- A generator set's radiator stands on two of these, one at each side, above the base's two long beams.
- Datum: y outward from the radiator's middle, z from the beams' top, x from the radiator's mid-depth.
- Beam: a 6 mm flange from y 365 to 455, with 11 mm holes at x ±30, y 415.
- Radiator: underside at z 190, reaching out to y 400, with M10 threads 24 mm deep at x ±30, y 378.
- A bulkhead stands at x 60.
- The cooling pack weighs about 120 kg by estimate, so 590 N on each leg. Allow three times that for a hard set-down by a fork truck. Stays hold the radiator's head.
- The pack is bolted in before the side walls, so tools come from outside.
- Hot outlet air, and water when the core is washed.
- Make 400 a year.

The radiator's screws and the beam's holes are 37 mm out of line, so a straight post will not do. I fold a channel from 10 mm S235, 190 mm high and 110 mm long, with both feet pointing outward. All four screws can then be reached from outside.

The web's outer face is at y 336, 42 mm inside the radiator's screws. That clears the bend's 12 mm radius and leaves room for a socket. The lower foot runs out to y 440 and the upper one to y 400.

The load comes down at y 378, which is over the beam's flange. Its lever to the middle of the web is 47 mm. In a hard set-down that gives 3 × 590 × 47 = 83,000 N mm, and 83,000 / (110 × 10² / 6) = 45 MPa, a fifth of yield.

The length of 110 mm ends 5 mm short of the bulkhead. All holes are 11 mm for M10. One shape serves both sides, turned round. It is laser cut, bent and powder coated against the wash water.

The model, in build123d:

```python
"""Radiator leg."""

from build123d import *

BEND_RADIUS = {0.8: 1, 1.5: 1.5, 2: 2, 3: 3, 4: 5, 5: 6, 6: 8, 8: 10, 10: 12}  # inside, by thickness
CLEAR = {4: 4.5, 5: 5.5, 6: 6.6, 8: 9, 10: 11, 12: 13.5, 16: 17.5}  # ISO 273, medium
RAIL_T = 5
FORK_H = 85
DECK = FORK_H + RAIL_T
BEAM_H = 260
BEAM_TOP, BEAM_LINE = DECK + BEAM_H, 415
CRANK_Z = 720
FAN_Z = 280
CORE = 700
HEADER = 110
RADIATOR_DEPTH = 120
RADIATOR_W = 800
RADIATOR_Z = CRANK_Z + FAN_Z
RADIATOR_LINE = 378
LEG_PITCH = 60
LEG_T = 10
LEG_WEB = 326
X = Vector(1, 0, 0)
Z = Vector(0, 0, 1)
CUT = Mode.SUBTRACT


def about(size, middle=0):
    return middle - size / 2, middle + size / 2


def across(axis, at):
    """The plane square to X, Y or Z; its coordinates are the two other axes, in the order x, y, z."""
    return Plane.YZ.offset(at) if axis.X else Plane.XZ.offset(-at) if axis.Y else Plane.XY.offset(at)


def outline(plane, points):
    """A sketch through points (u, v) or (u, v, corner radius)."""
    with BuildSketch(plane) as sketch:
        with BuildLine():
            Polyline(*[p[:2] for p in points], close=True)
        make_face()
        for u, v, radius in (p for p in points if len(p) == 3):
            fillet(sketch.vertices().sort_by_distance((u, v, 0))[0], radius)
    return sketch.sketch


def prism(axis, span, points, mode=Mode.ADD):
    extrude(outline(across(axis, min(span)), points), abs(span[1] - span[0]), dir=axis, mode=mode)


def rounds(axis, span, d, places=((0, 0),), bore=0, mode=Mode.ADD):
    """Circles or rings, extruded along an axis."""
    with BuildSketch(across(axis, min(span))) as sketch:
        with Locations(*places):
            Circle(d / 2)
            if bore:
                Circle(bore / 2, mode=CUT)
    extrude(sketch.sketch, abs(span[1] - span[0]), dir=axis, mode=mode)


def holes(axis, span, d, places=((0, 0),)):
    rounds(axis, span, d, places, mode=CUT)


def fold(axis, span, path, t, radius=None):
    """Bent sheet along an axis. The path follows one face; the metal lies to its left, or to its right if t is negative."""
    points, radius = [Vector(*p) for p in path], radius or BEND_RADIUS[abs(t)]
    normals = [Z.cross((b - a).normalized()) for a, b in zip(points, points[1:])]
    face, back = [], []
    for point, before, after in zip(points, [normals[0], *normals], [*normals, normals[-1]]):
        behind, turning = point + (before + after) * (t / (1 + before.dot(after))), before.cross(after).Z * t
        radii = [(radius + abs(t),), (radius,)] if abs(turning) > 1e-6 else [(), ()]
        face.append((point.X, point.Y, *radii[turning < 0]))
        back.append((behind.X, behind.Y, *radii[turning > 0]))
    prism(axis, span, face + back[::-1])


LEG_H = RADIATOR_Z - CORE / 2 - HEADER - BEAM_TOP

with BuildPart() as leg:
    fold(X, about(RADIATOR_DEPTH - 10), [(BEAM_LINE + 25, 0), (LEG_WEB, 0), (LEG_WEB, LEG_H), (RADIATOR_W / 2, LEG_H)], -LEG_T)
    holes(Z, (0, LEG_T), CLEAR[10], [(x, BEAM_LINE) for x in about(LEG_PITCH)])
    holes(Z, (LEG_H - LEG_T, LEG_H), CLEAR[10], [(x, RADIATOR_LINE) for x in about(LEG_PITCH)])

result = leg.part
```
